Design the tyre for the driven wheels of a 10 kg robotic mower that climbs wet grass banks of 40%, with its axle 74 mm above the lawn. From the wheel's inner face the plastic rim is 28 mm wide and grows from 103.4 to 104 mm in diameter, up to an outer lip of 112 mm; eight keys, 3 mm wide at the inner face and 3.5 mm at the lip, run across it every 45° and reach a 107 mm circle. The wheel turns at 43 rpm with a peak of 7.5 Nm, both ways, outdoors all year, and 8,000 tyres are needed annually.

Wet grass gives a smooth tread little to hold, so the tyre bites with spikes: two rows of 16, each 14.5 mm high, from a tread of 119 mm to 148 mm over the tips. They taper from 12 mm at the root to 5.5 mm at the tip, and 5 mm fillets ease the bending at their feet. The groove between the rows widens outward from 8 mm, which lets soil fall out.

Natural rubber is tough and bends under the spikes. It is pressed in a mould whose halves form one row each, while two slides form the groove.

The bore is about 2.4% smaller than the rim, so the tyre grips by its own stretch. Torque goes through eight slots over the keys: 7.5 Nm / (8 × 0.053 m) = 18 N each. Every slot lies under a spike, where the rubber is thickest. The bore tapers with the rim, so the tyre pushes on from the inner face up to the lip.

CAD program (FreeCAD, mm):

```python
"""Tyre."""

import math
import FreeCAD as App
import Part
from FreeCAD import Vector


def round_about(radius, count, first=0, centre=(0, 0)):
    """Spots evenly spaced on a circle."""
    turns = [math.radians(first + 360 * k / count) for k in range(count)]
    return [Vector(centre[0] + radius * math.cos(t), centre[1] + radius * math.sin(t), 0) for t in turns]


RIB_DRAFT = 0.5
WHEEL_R = 74
TYRE_W = 28
ROW_W = 9
SPIKES, SPIKE_ROOT, SPIKE_TIP, TREAD_R = 16, 13, 5.5, 59.5
SPIKE_FILLET = 5
RIM_R = 52
TYRE_KEYS = 8
TYRE_STRETCH = 0.03


def polar(radius, angle):
    """A point at an angle in radians."""
    return Vector(radius * math.cos(angle), radius * math.sin(angle), 0)


def rib(a, b, root, tip, thick=1.8):
    """A drafted rib from a to b, so thick at its tip."""
    along = (b - a).normalize()
    side = Vector(-along.y, along.x, 0)

    def section(z, grow):
        start, end = a - along * grow, b + along * grow
        half = side * (thick / 2 + grow)
        corners = [start - half, end - half, end + half, start + half]
        points = [Vector(p.x, p.y, z) for p in corners]
        return Part.makePolygon(points + points[:1])

    grow = abs(tip - root) * math.tan(math.radians(RIB_DRAFT))
    return Part.makeLoft([section(root, grow), section(tip, 0)], True, True)


def turned(profile):
    """Revolves a profile of (r, z) about z."""
    points = [Vector(r, 0, z) for r, z in profile]
    face = Part.Face(Part.makePolygon(points + points[:1]))
    return face.revolve(Vector(0, 0, 0), Vector(0, 0, 1), 360)


def spiked_row():
    """The outline of the tread: spikes with rounded roots, their tips on the wheel's circle."""
    # One flank of the spike on +x: its normal and its distance from the axis
    lean = math.atan2((SPIKE_ROOT - SPIKE_TIP) / 2, WHEEL_R - TREAD_R + 2)
    facing = math.pi / 2 - lean
    normal = polar(1, facing)
    distance = normal.dot(Vector(TREAD_R - 2, SPIKE_ROOT / 2, 0))

    # The root fillet touches the tread circle and the flank
    fillet_angle = facing - math.acos((distance + SPIKE_FILLET) / (TREAD_R + SPIKE_FILLET))
    fillet_centre = polar(TREAD_R + SPIKE_FILLET, fillet_angle)
    foot = polar(TREAD_R, fillet_angle)
    middle = fillet_centre - (normal + polar(1, fillet_angle)).normalize() * SPIKE_FILLET
    flank = fillet_centre - normal * SPIKE_FILLET
    tip = polar(WHEEL_R, facing - math.acos(distance / WHEEL_R))

    pitch = 360 / SPIKES
    upper = [tip, flank, middle, foot]
    lower = [Vector(p.x, -p.y, 0) for p in reversed(upper)]
    valley = polar(TREAD_R, math.radians(pitch / 2))
    edges = []
    for k in range(SPIKES):
        turn = App.Rotation(Vector(0, 0, 1), k * pitch)
        following = App.Rotation(Vector(0, 0, 1), (k + 1) % SPIKES * pitch)
        foot_1, middle_1, flank_1, tip_1 = [turn.multVec(p) for p in lower]
        tip_2, flank_2, middle_2, foot_2 = [turn.multVec(p) for p in upper]
        edges += [
            Part.Arc(foot_1, middle_1, flank_1).toShape(),
            Part.LineSegment(flank_1, tip_1).toShape(),
            Part.Arc(tip_1, turn.multVec(Vector(WHEEL_R, 0, 0)), tip_2).toShape(),
            Part.LineSegment(tip_2, flank_2).toShape(),
            Part.Arc(flank_2, middle_2, foot_2).toShape(),
            Part.Arc(foot_2, turn.multVec(valley), following.multVec(lower[0])).toShape(),
        ]
    return Part.Face(Part.Wire(edges))


TYRE_GROOVE = [(TREAD_R - 0.6, ROW_W + 1), (WHEEL_R + 1, ROW_W - 1), (WHEEL_R + 1, TYRE_W - ROW_W + 1), (TREAD_R - 0.6, TYRE_W - ROW_W - 1)]

row = spiked_row()
tyre = row.extrude(Vector(0, 0, TYRE_W))
tyre = tyre.cut(turned(TYRE_GROOVE))

bore_r = RIM_R * (1 - TYRE_STRETCH)
tyre = tyre.cut(Part.makeCone(bore_r, bore_r + TYRE_W * math.tan(math.radians(0.6)), TYRE_W))
for foot, tip in zip(round_about(RIM_R - 3, TYRE_KEYS, 22.5), round_about(RIM_R + 1.7, TYRE_KEYS, 22.5)):
    tyre = tyre.cut(rib(foot, tip, TYRE_W, 0, 3.1))

result = tyre.removeSplitter()
Part.show(result)
```
